This shaft carries the rotor of an oil-filled pump motor and drives the pump above it at 2,800 rpm. Heights are from its lower end.
- Bearings 6202, 15 mm bore: 0 to 11 and 222.8 to 233.8, the upper one on a 1.5 mm support washer of 21 mm diameter.
- Rotor core: 17.5 mm bore, fitted hot, from 36 to 176. Its cast end rings, 21 mm in bore, stand out 12 mm at each end.
- Face seal, 14 mm bore: 238.8 to 252.8, backed by a 1.3 mm clip to DIN 6799, size 12.
- Lip seal from 261.8 to 267.8 and rubber slinger from 268.8 to 275.8, both for 14 mm.
- Coupling: 17-tooth involute spline, module 0.7, from 283.8 to 300.8, where the pump shaft stands on this one.
- Torque: 1.85 N m rated, 3.7 N m on trial. Water pressure on the pump shaft pushes down with 85 N.
- Oil surrounds it up to the face seal, sandy water above the lip seal.
- 20,000 a year.

Sand reaches the lip seal's track and water the spline, so I chose stainless 420, which can be hardened. The shaft is turned, the spline hobbed, and the seats ground after hardening.

Above a 20 mm collar, grooves apart, every diameter is smaller than the one below: 17.53 mm for the core, then 17.2, 15, 14 and 13.3 mm over the spline. Core, upper bearing and seals therefore all slide on from the top without scraping a seat that comes later. The collar stops the core, and its other side passes the thrust to the lower bearing.

The core has to pass the 17.2 mm shank, which leaves a shoulder only 1.1 mm wide for the upper bearing. The support washer widens it. A 2 mm cone leads the hot core onto its seat, 0.03 mm tight.

Below the spline, a neck of 10 mm diameter and 7 mm length lets the hob run out. It is the weakest section: 16 × 3,700 / (π × 10³) = 19 MPa on trial.

CAD program (FreeCAD, mm):

```python
"""Motor shaft. The core slips over the shank, up a cone onto its seat, and stops on the collar that also backs the lower bearing."""

import math
import FreeCAD as App
import Part
from FreeCAD import Vector

BEAD_Z = (15.5, 133.5)
LOWER_H = 36
CORE_L = 140
ROTOR_BORE = 17.5
ROTOR_FIT = 0.03
SHAFT_D = 20
SHANK_D = 17.2
SUPPORT_T = 1.5
BEARING_BORE = 15
BEARING_W = 11
SEAL_SHAFT = 14
CLIP_D, CLIP_T = 12, 1.3  # DIN 6799 clip
SEAL_HEAD_L = 14
UPPER_Z = 358
HEX_L = 17
JOINT_Z = 436
SPLINE_LEAD = 1.5
SPLINES = 17
MODULE = 0.7
NECK_D = 10
NECK_L = 7
LOWER_Z = BEAD_Z[1] + 1.7
SEAL_Z = UPPER_Z + 30
CLIP_Z = SEAL_Z - SEAL_HEAD_L - CLIP_T
SHAFT_SEATS = [(BEARING_BORE / 2 + 0.003, 0, BEARING_W), ((ROTOR_BORE + ROTOR_FIT) / 2, LOWER_H, LOWER_H + CORE_L),  # radius, from, to
               (BEARING_BORE / 2 + 0.003, UPPER_Z - SUPPORT_T - LOWER_Z, UPPER_Z + BEARING_W - LOWER_Z),
               (SEAL_SHAFT / 2, UPPER_Z + BEARING_W - LOWER_Z, JOINT_Z - HEX_L - NECK_L - LOWER_Z)]
AXIS = Vector(0, 0, 1)


def section(points):
    """Half section through (radius, z) points."""
    # on the -x side, where the seam falls in a gap between two teeth
    corners = [Vector(-r, 0, z) for r, z in points]
    return Part.Face(Part.makePolygon(corners + corners[:1]))


def spline():
    """The drive spline: 20 degree involute teeth, their flanks as arcs."""
    r = SPLINES * MODULE / 2
    pitch = 360 / SPLINES
    flank = [(r - 1.3 * MODULE, 0.85 * MODULE), (r, math.pi * MODULE / 4 - 0.02), (r + MODULE, 0.32 * MODULE)]
    right = [Vector(x, -y, 0) for x, y in flank]
    left = [Vector(x, y, 0) for x, y in reversed(flank)]
    point = Vector(r + 2 * MODULE, 0, 0)  # beyond the tip, which is turned
    root = App.Rotation(AXIS, pitch / 2).multVec(Vector(r - 1.25 * MODULE, 0, 0))
    following = App.Rotation(AXIS, pitch).multVec(right[0])
    tooth = [Part.Arc(*right).toShape(),
             Part.LineSegment(right[-1], point).toShape(),
             Part.LineSegment(point, left[0]).toShape(),
             Part.Arc(*left).toShape(),
             Part.Arc(left[-1], root, following).toShape()]
    return Part.Face(Part.Wire([edge.rotated(Vector(0, 0, 0), AXIS, i * pitch)
                                for i in range(SPLINES) for edge in tooth]))


(journal, _, low), (body, stop, lead), (_, high, step), (seal, _, neck) = SHAFT_SEATS
top, tip, collar, shank = JOINT_Z - LOWER_Z, (SPLINES / 2 + 1) * MODULE, SHAFT_D / 2, SHANK_D / 2
clip = CLIP_Z - LOWER_Z
shaft = section([(0, 0), (journal - 0.5, 0), (journal, 0.5), (journal, low), (collar, low), (collar, stop), (body, stop),
                 (body, lead), (shank, lead + 2), (shank, high), (journal, high), (journal, step), (seal, step),
                 (seal, clip), (CLIP_D / 2, clip), (CLIP_D / 2, clip + CLIP_T + 0.05), (seal, clip + CLIP_T + 0.05),
                 (seal, neck - 1), (tip, neck),
                 (NECK_D / 2, neck), (NECK_D / 2, neck + NECK_L), (tip, neck + NECK_L),  # run-out for the hob
                 (tip, top - SPLINE_LEAD), (tip - SPLINE_LEAD, top), (0, top)]).revolve(Vector(0, 0, 0), AXIS, 360)

start = Vector(0, 0, top - HEX_L)
teeth = spline().translated(start).extrude(Vector(0, 0, HEX_L))
shaft = shaft.cut(Part.makeCylinder(SEAL_SHAFT, HEX_L, start).cut(teeth))

result = shaft
Part.show(result)
```
